Two upright rods guide the lifting brush deck of a floor robot. Please design the rod; we need 6,000 a year.

Measure from the top of the deck's 3 mm plate at working height. The rod stands there over a 5.5 hole, and an M5 x 10 screw comes up from below. A fixed plain bush with a polymer liner, 10 bore, reaches from 42 to 97 above the plate. The deck can drop 5 and rise 34 from this height, and there is free room to 190, but for the lift actuator's 3 mm lead: it crosses over the right-hand rod, with its underside at 134.5.

The rollers drag on the floor, 100 below the plate, with up to 30 N, shared by both rods. The deck moves a few thousand times a year in spray, with detergent and grit. The rod must slide freely and not wear the liner.

Each rod takes 15 N at the floor, 142 mm below the bush's lower end. That is 2.1 N m, or 22 MPa in a 10 mm rod, so strength is no issue; the surface is. A polymer liner wants a hard, smooth partner that does not rust. I take C45 steel, turned, hardened, ground and hard chromed. The steel is ground to 9.94 and the chrome brings it to 10.

At 100 mm long, the rod ends 3 mm above the bush at working height. With the deck 5 mm lower it still fills 53 of the bush's 55 mm. With the deck 34 mm up, the rod's end reaches 134. That is well inside the free room on the left, but on the right it leaves only 0.5 mm under the actuator's lead. A lead that sags would be struck, so it must be clipped 5 mm higher there; the rod stays as it is.

The lower end has an M5 thread, 10 deep, and a flat face that sits square on the plate. Its edge has a 0.5 chamfer. The upper end has 1 mm, so that it enters the liner without cutting it.

CAD program (FreeCAD, mm):

```python
"""Deck rod."""

import FreeCAD as App
import Part
from FreeCAD import Vector

ROD_D = 10
DECK_ROD = 100
ROD_THREAD = (5, 10)


def rod_profile(length):
    r = ROD_D / 2 - 0.03  # under the chrome
    return [(0, 0), (r - 0.5, 0), (r, 0.5), (r, length - 1), (r - 1, length), (0, length)]


length = DECK_ROD

points = [Vector(x, 0, z) for x, z in rod_profile(length)]
profile = Part.Face(Part.makePolygon(points + points[:1]))
guide = profile.revolve(Vector(0, 0, 0), Vector(0, 0, 1), 360)
guide = guide.cut(Part.makeCylinder(ROD_THREAD[0] / 2, ROD_THREAD[1]))
guide = guide.cut(Part.makeCylinder(4.2 / 2, ROD_THREAD[1] + 2))

result = guide.removeSplitter()
Part.show(result)
```
